- A 15 kg battery slides lengthwise into a robot's steel chassis and lies on its floor. This part guides one long side and keeps that side down and in place.
- Datum: the outer edge of the battery's foot, at floor level. The foot is 14 mm high, 300 mm long and sticks out 12 mm from the battery's side.
- The floor is 3 mm steel and can be welded. The chassis wall stands 70 mm outside the datum.
- The battery must slide by hand, with about 2 mm of freedom sideways and upward. Its end stop and screws are other parts.
- Sideways load: 120 N, when the tyres skid at their limit. On a bump the battery may pull upward with 150 N, shared by its two sides.
- Dry, painted surroundings.
- Quantity: 40 a year.

A Z-section does both jobs in one folded strip: the web stops the foot sideways and the top lip holds it down. It is laser-cut from 2 mm S235 and folded twice, and its bottom flange turns outward, where a welder can reach it.

The web's inner face stands 2 mm outside the foot and the lip's underside 2 mm above it, so the battery slides freely. The lip reaches 9 mm over the foot and stops 3 mm from the battery's side. Even with the battery pushed fully over, 1 mm remains there.

The section runs the foot's full 300 mm and is open at both ends. Half of the 150 N upward load, about 8 mm from the web, bends a lip of 200 mm³ section modulus with only 3 MPa. Thinner sheet would carry it too, but 2 mm welds to the floor without burning through.

The model, in build123d:

```python
"""Battery rail."""

from functools import cache
from build123d import *

SHEET_T = 2
BATTERY, BATTERY_FOOT, RAIL_PLAY = (300, 340, 170), (12, 14), 2


def outline(points, radius=0, on=Plane.XY):
    area = sum(a[0] * b[1] - a[1] * b[0] for a, b in zip(points, [*points[1:], points[0]]))
    with BuildSketch(on) as sketch:
        Polygon(*(points if area > 0 else points[::-1]), align=None)
        if radius:
            fillet(sketch.vertices(), radius)
    return sketch.sketch


def beside(line, distance):
    """The open line moved to its left."""
    ways = [(Vector(b) - Vector(a)).normalized() for a, b in zip(line, line[1:])]
    moved = []
    for corner, before, after in zip(line, [ways[0], *ways], [*ways, ways[-1]]):
        mitre = (before + after) / (1 + before.dot(after))
        moved.append((corner[0] - mitre.Y * distance, corner[1] + mitre.X * distance))
    return moved


def folded(line, thickness, on=Plane.XY, radius=None):
    """The section of a sheet bent along this middle line; the inside radius is one thickness unless given."""
    inner = radius or thickness
    left, right = beside(line, thickness / 2), beside(line, -thickness / 2)
    with BuildSketch(on) as section:
        add(outline(right + left[::-1]))
        for k in range(1, len(line) - 1):
            turns_left = (Vector(line[k]) - Vector(line[k - 1])).cross(Vector(line[k + 1]) - Vector(line[k])).Z > 0
            for corner, inside in ((left[k], turns_left), (right[k], not turns_left)):
                fillet(section.vertices().sort_by_distance((*corner, 0))[0], inner if inside else inner + thickness)
    return section.sketch


@cache
def make_battery_rail():
    lip, web = BATTERY_FOOT[1] + RAIL_PLAY + SHEET_T / 2, RAIL_PLAY + SHEET_T / 2
    with BuildPart() as rail:
        extrude(folded([(-9, lip), (web, lip), (web, SHEET_T / 2), (24, SHEET_T / 2)], SHEET_T, Plane.YZ), BATTERY[0] / 2, both=True)
    return rail.part


result = make_battery_rail()
```
